The wrist of a dough-scoring robot hangs on two stub shafts, one in each ear of the arm's tip. Distances run outward from the arm's mid-plane.

Each ear has a 52 mm bore from 46 to 82, with a recess 64 across and 3 deep on its inner side. The ears are 86 mm apart. The recess is for a head on the shaft, wider than the bore, so the shaft must go in from between them. The wrist housing surrounds its outer end: a seal for a 50 mm shaft at 87 to 94, then a taper roller bearing, bore 40, at 98 to 117. A nut M40 × 1.5, 9 mm thick, sets the bearing's preload. A cap closes the housing at 132. A smaller one, 19 mm across and 6 deep, plugs any bore through the shaft at its outer end.

Allow 10 kN across the bearing in an emergency stop. The wrist swings back and forth; the shaft stays fixed in the arm. 1,000 a year.

Fitting from inside decides the shape: the shaft is 83 mm long, so it passes between ears 86 mm apart, and, apart from the thread's relief, no step is larger than the one inside it.

A head 62 mm across and 3 thick lies flush in the ear's recess. It takes the nut's pull, so the preload doesn't rest on the press fit. The seat is 52.05 mm in the 52 mm bore. The seal's track is 50 mm and goes through the bore without being scratched. The 40 mm bearing seat and the M40 × 1.5 thread follow, with a relief between them.

The bearing's rollers are inclined, so the load meets the shaft's axis at about 113, which is 31 mm outside the ear: 10,000 × 31 / 12,200 mm³ = 25 MPa, so bearing and seal set the diameters. I turn it from tempered 42CrMo4, with seats and thread in one chucking, then grind bearing seat and track. A 12 mm bore runs through it and widens to 19 mm at the outer end, for the small cap that keeps water out of the bearing and grease in.

The part in build123d (millimetres):

```python
"""Wrist shaft."""

import math
from collections import namedtuple
from build123d import *

LEAD = 1
PITCH = {3: 0.5, 4: 0.7, 5: 0.8, 6: 1, 8: 1.25, 10: 1.5, 12: 1.75, 14: 2, 16: 2, 20: 2.5, 24: 3}
SIDES = (1, -1)  # left, right
COUNTERSINK = 22.4  # ISO 10642, M10
TIP_GAP, TIP_FACE, TIP_BORE, WRIST_TRACK = 43, 82, 52, 50  # a wrist shaft's seal track passes the bore without touching it
WRIST_CUP = 98


def outline(*corners):
    """A sketch through corners (u, v), or (u, v, radius) where they are rounded."""
    if sum(a[0] * b[1] - a[1] * b[0] for a, b in zip(corners, corners[1:] + corners[:1])) < 0:
        corners = corners[::-1]
    points, turns = [Vector(c[:2]) for c in corners], []
    for corner, before, at, after in zip(corners, points[-1:] + points, points, points[1:] + points[:1]):
        back, on = (before - at).normalized(), (after - at).normalized()
        half, r = math.radians(back.get_angle(on)) / 2, sum(corner[2:])
        turns.append((at + back * r / math.tan(half), at + (back + on).normalized() * (r / math.sin(half) - r), at + on * r / math.tan(half)) if r else (at,))
    edges = []
    for turn, following in zip(turns, turns[1:] + turns[:1]):
        edges += [Edge.make_three_point_arc(*turn)] if turn[1:] else []
        edges.append(Edge.make_line(turn[-1], following[0]))
    return Face(Wire(edges))


def turned(*profile, at=Location()):
    """A solid of revolution about z, through corners (r, z)."""
    with BuildPart() as piece:
        revolve(Plane.XZ * outline(*profile), Axis.Z)
    return at * piece.part


def pilot_hole(cut):
    """Diameter and depth of the hole that is drilled first."""
    if cut.kind != "tap":
        return (cut.d, cut.depth) if cut.kind != "ream" else (cut.d - (0.2 if cut.d < 13 else 0.5), cut.depth + 0.5)
    pitch = cut.pitch or PITCH[cut.d]
    return round(cut.d - pitch + 0.01, 1), cut.depth + 2 * pitch


def cutter(cut):
    r, deep = cut.d / 2, cut.depth
    if cut.kind in ("face", "back"):
        deep = deep if cut.kind == "face" else -deep
        return turned((0, 0), (r, 0), (r, deep), (0, deep))
    if cut.kind in ("bore", "through") and cut.lead:
        return turned((0, 0.5), (r + LEAD + 0.5, 0.5), (r, -LEAD), (r, -deep), (0, -deep))
    if cut.kind in ("bore", "through", "sink"):
        return turned((0, 1), (r, 1), (r, -deep), (0, -deep))
    if cut.kind == "drill":
        return turned((0, 3), (r, 3), (r, -deep), (0, -deep - 0.6 * r))
    if cut.kind == "countersink":
        return turned((0, 1), (COUNTERSINK / 2, 1), (COUNTERSINK / 2, 0), (r, r - COUNTERSINK / 2), (r, -deep), (0, -deep))
    core, drilled = pilot_hole(cut)
    return turned((0, 1), (r, 1), (r, -deep), (core / 2, -deep), (core / 2, -drilled), (0, -drilled - 0.3 * core))


def cutters(cuts):
    return [Plane(spot, z_dir=cut.way).location * tool for cut in cuts for tool in [cutter(cut)] for spot in cut.spots]


Steps = namedtuple("Steps", "start outside inside flats edge", defaults=((), None, 0.8))
M5 = 0.02
WRIST_SHAFT = Steps(TIP_GAP, [(62, TIP_GAP + 3), (TIP_BORE + 0.05, TIP_FACE), (WRIST_TRACK, WRIST_CUP - 1), (40 + M5, 115), (37.5, 118), (40, 126, 1.5)], [(12, 119), (19, 126)])


def contour(start, steps, edge, inside=False):
    """The corners (r, z) along one side of a turned piece, with its outer edges chamfered."""
    way, corners = -1 if inside else 1, []
    for k, (d, end, *_) in enumerate(steps):
        before, after = (min(edge, way * (d - steps[j][0]) / 2) if 0 <= j < len(steps) else edge for j in (k - 1, k + 1))
        corners += [(d / 2 - way * before, start), (d / 2, start + before)] if before > 0.2 else [(d / 2, start)]
        corners += [(d / 2, end - after), (d / 2 - way * after, end)] if after > 0.2 else [(d / 2, end)]
        start = end
    return corners


steps = WRIST_SHAFT
cuts = ()

hole = contour(steps.start, steps.inside, steps.edge, True) or [(0, steps.start), (0, steps.outside[-1][1])]
with BuildPart() as piece:
    revolve(Plane.XZ * outline(*contour(steps.start, steps.outside, steps.edge), *hole[::-1]), Axis.Z)
    if steps.flats:
        across, low, high = steps.flats
        with Locations(*[(0, side * (across / 2 + 10), (low + high) / 2) for side in SIDES]):
            Box(60, 20, high - low, mode=Mode.SUBTRACT)
    if cuts:
        add(cutters(cuts), mode=Mode.SUBTRACT)

result = piece.part
```
